The pump of a pool cleaning robot blows straight up through the robot's top. We need the panel over that outlet. It lets the jet out and keeps a 12 mm test finger out. A dealer must be able to release it from inside the robot, without tools, and then lift out an impeller 54 mm across.

Datum: the pump's axis at the recess floor on which the panel lies; y toward the rear, z up, in mm.
- Duct below: bore 55, outside 60, top at z −0.5.
- Recess: half width 65 at y −41, where the lid begins, and 49 at y 28; rear wall at y 44.
- Two slots in its floor: x ±38.1 to ±41.2, y −14.2 to −3.8. Outside each, a ledge has its underside at z −14.
- Flow: 3 litres a second.
- Sun and chlorinated water; 20,000 a year.

A snap-on ASA moulding meets the need for release without tools. Two legs, 1.7 mm thick at the top, pass through the slots. Their barbs lap the ledges by about 0.7 mm, with 0.25 mm of room below so that they click in. The legs reach 6 mm below the ledges, where fingers pinch them inward.

The grille is 64 mm across with a 56 mm opening, just wider than the duct's bore. Six spokes and two rings, all 1.6 mm wide, leave gaps of at most 10.9 mm. The test finger stays out, and over four fifths of the opening stays free for the jet.

The panel is a tray with 2.2 mm walls, open below, and its top slopes by 11.5°. It narrows to the rear with the recess. The core reaches up through the grille, and a slide on each side forms a barb.

The part in CadQuery (millimetres):

```python
"""Outlet panel. The brief's datum, the pump's axis at the recess floor, lies at (0, 11, 204) here."""

from math import cos, radians, sin, tan
import cadquery as cq

DRAFT = 0.7
SEAT_DRAFT = 0.55
DECK_FRONT = -30
PUMP_Y = 11


def lean(height, draft=DRAFT):
    return height * tan(radians(draft))


def peg(at, d, length, draft=DRAFT):
    """A round boss or core pin, d across at its start, that narrows by its draft."""
    return cq.Workplane(obj=cq.Solid.makeCone(d / 2, d / 2 - lean(length, draft), length, cq.Vector(*at), cq.Vector(0, 0, 1)))


def outline(front, back, radius):
    """A symmetric outline from the corners of its right half, round at the back."""
    (x0, y0), (x1, y1) = front, back
    points = [(x0, y0), (x1, y1), (-x1, y1), (-x0, y0), (x0, y0)]
    return cq.Sketch().polygon(points).vertices(">Y").fillet(radius).reset()


RECESS_Z = 204
OUTLET_LEG_X, OUTLET_LEG_Y, OUTLET_CATCH_Z, OUTLET_BARB = (39.3, 41.1), (-3, 7), 190, 0.9
OUTLET_BARB_Z = OUTLET_CATCH_Z - 0.25  # room for the barbs to click in
PANEL_SLOPE, PANEL_WALL, PANEL_BLEND = 11.5, 2.2, 1.2
PANEL_TOP = cq.Plane(origin=(0, PUMP_Y, 217.5), xDir=(1, 0, 0), normal=(0, -sin(radians(PANEL_SLOPE)), cos(radians(PANEL_SLOPE))))
GRILLE_R, GRILLE_BORE, GRILLE_RINGS, GRILLE_SPOKES, GRILLE_BAR = 32, 28, (6, 18.5), 6, 1.6


def above(offset):
    """The space above the panel's sloping top, moved out by the offset."""
    return cq.Workplane(PANEL_TOP).workplane(offset=offset).rect(300, 300).extrude(100)


def panel_body(depth):
    z0 = RECESS_Z - depth
    bottom = outline((56 - depth, DECK_FRONT + depth), (43 - depth, 39 - depth), 4 - depth)
    top = outline((48 - depth, DECK_FRONT + 3 + depth), (37 - depth, 27 - depth), 4 - depth)
    body = (
        cq.Workplane("XY")
        .placeSketch(bottom.moved(cq.Location((0, 0, z0))), top.moved(cq.Location((0, 0, 228))))
        .loft(ruled=True)
        .union(peg((0, PUMP_Y, z0), 2 * (GRILLE_R + 0.9 - depth), 30, 1))
        .cut(above(-depth))
    )
    if not depth:
        body = (
            body.faces(cq.selectors.ParallelDirSelector(PANEL_TOP.zDir))
            .edges()
            .filter(lambda edge: edge.Center().y < PUMP_Y + GRILLE_R / 2)
            .fillet(PANEL_BLEND)
        )
    return body


def outlet_leg():
    (x0, x1), (y0, y1), z = OUTLET_LEG_X, OUTLET_LEG_Y, OUTLET_BARB_Z
    out = x1 + OUTLET_BARB
    side = [(x0 + 0.35, z - 6), (x1 - 0.3, z - 6), (out, z - 1.5), (out, z), (x1, z), (x1, RECESS_Z), (out, RECESS_Z), (out + 0.15, 218), (x0 - 0.05, 218)]
    low, high = lean(z - 6 - RECESS_Z, SEAT_DRAFT), lean(218 - RECESS_Z, SEAT_DRAFT)
    front = [(y0 - low, z - 6), (y1 + low, z - 6), (y1 + high, 218), (y0 - high, 218)]
    return (
        cq.Workplane("XZ", origin=(0, y1 + 1, 0))
        .polyline(side)
        .close()
        .extrude(y1 - y0 + 2)
        .intersect(cq.Workplane("YZ").polyline(front).close().extrude(60))
    )


def make_outlet_panel():
    axis = (0, PUMP_Y, RECESS_Z)
    leg = outlet_leg()
    cavity = panel_body(PANEL_WALL).cut(leg).cut(leg.mirror("YZ"))
    foot = leg.intersect(cq.Workplane("XY", origin=(30, 0, 170)).box(60, 40, RECESS_Z + 1 - 170, centered=(True, True, False)))

    rim = (
        peg(axis, 2 * GRILLE_R + 0.8, 30, 1)
        .cut(above(3.5))
        .faces(">Z")
        .edges()
        .fillet(2)
        .intersect(above(-1.2))
    )

    grille = (
        cq.Workplane("XY", origin=axis)
        .polarArray((GRILLE_RINGS[0] + GRILLE_BORE + 1) / 2, 90, 360, GRILLE_SPOKES)
        .rect(GRILLE_BORE + 1 - GRILLE_RINGS[0], GRILLE_BAR)
        .extrude(30)
    )
    for radius in GRILLE_RINGS:
        ring = cq.Workplane("XY", origin=axis).circle(radius + GRILLE_BAR / 2).circle(radius - GRILLE_BAR / 2).extrude(30)
        grille = grille.union(ring)
    grille = grille.cut(above(3.2)).intersect(above(0.3))

    return (
        panel_body(0)
        .cut(cavity)
        .union(foot)
        .union(foot.mirror("YZ"))
        .union(rim)
        .cut(peg(axis, 2 * GRILLE_BORE + 0.8, 30))
        .union(grille)
    )


result = make_outlet_panel()
```
